Squeezed against a snow blower's grip, this lever pulls a clutch cable by more than 20 mm, and at the end of its stroke the cable pulls back with 300 N. It pivots on an M6 bolt through the centre of a 25 mm handle tube; a 32 mm grip starts 119 mm behind that bolt. A gloved hand closes it through 40° with about 100 N, acting some 140 mm from the pivot. Released, it must come to rest open without a separate stop. A soft sleeve goes over its free end, and a 3 mm latch cam is fixed to one side, on the same bolt. One shape should serve both hands, in frost and wet: 20,000 a year.

With 100 N at 140 mm against 300 N, the cable may have an arm of at most 47 mm. I put its hole 38 mm from the pivot, which leaves something for friction and still sweeps 27 mm in 40°.

The lever is a channel pressed from 2 mm DC01, 26.5 mm wide inside, so it straddles the tube and the bolt holds both cheeks. Being symmetrical, with a cable hole in each cheek, it fits either hand. The flat cheek at the pivot takes the welded cam.

Open, the front edge of the channel's top lands on the tube, and that is the stop. Behind the pivot the cheeks drop to 12 mm in height, which leaves room for the sleeve above the grip. This is the weakest section: 100 N × 110 mm on about 142 mm³ gives 78 MPa. The lever reaches 198 mm back, enough for a whole gloved hand. It is powder coated.

The model, in CadQuery:

```python
"""Clutch lever."""

from math import cos, radians, sin
import cadquery as cq

SHEET = 2
TUBE = 25
LEVER_SWING = 40
LEVER_H = 29
LEVER_L = 198
LEVER_SIDE = 12
LEVER_W = 26.5
LEVER_CABLE = (-33, 19)


def shape(*points):
    """A closed outline; a point's third number rounds the corner."""
    outline = [p[:2] for p in points]
    face = cq.Sketch().polygon([*outline, outline[0]])
    for y, z, r in (p for p in points if len(p) == 3):
        face = face.vertices(cq.selectors.NearestToPointSelector((y, z, 0))).fillet(r).reset()
    return face


def bar(width, top, length, r):
    """A long block with its two upper edges rounded."""
    return (
        cq.Workplane("XY", origin=(0, -50, -12))
        .box(width, length + 50, top + 12, centered=(True, False, False))
        .edges("|Y and >Z")
        .fillet(r)
    )


def make_lever(height, swing, length, cable, step, *side):
    """A channel over the handle, drawn closed; open, its front edge rests on the tube. side is its outline from the nose back."""
    top = height + SHEET
    front = (TUBE / 2 - height * cos(radians(swing))) / sin(radians(swing))
    channel = bar(LEVER_W + 2 * SHEET, top, length, 2 * SHEET).cut(bar(LEVER_W, height, length, SHEET))
    outline = shape((front, top + 1), (front, step, 1), *side, (length, side[-1][1], 2), (length, top + 1))
    profile = cq.Workplane("YZ").placeSketch(outline).extrude(50, both=True)
    pivot = cq.Workplane("YZ").circle(6.2 / 2).extrude(25, both=True)
    cable_hole = cq.Workplane("YZ").center(*cable).circle(4 / 2).extrude(25, both=True)
    return channel.intersect(profile).cut(pivot).cut(cable_hole)


(y, z), low = LEVER_CABLE, LEVER_H + SHEET - LEVER_SIDE

result = make_lever(LEVER_H, LEVER_SWING, LEVER_L, LEVER_CABLE, z + 7, (y - 8, z + 7, 6), (y - 8, z - 5, 6), (-8, -11, 8), (10, -11, 5), (30, low, 12))
```
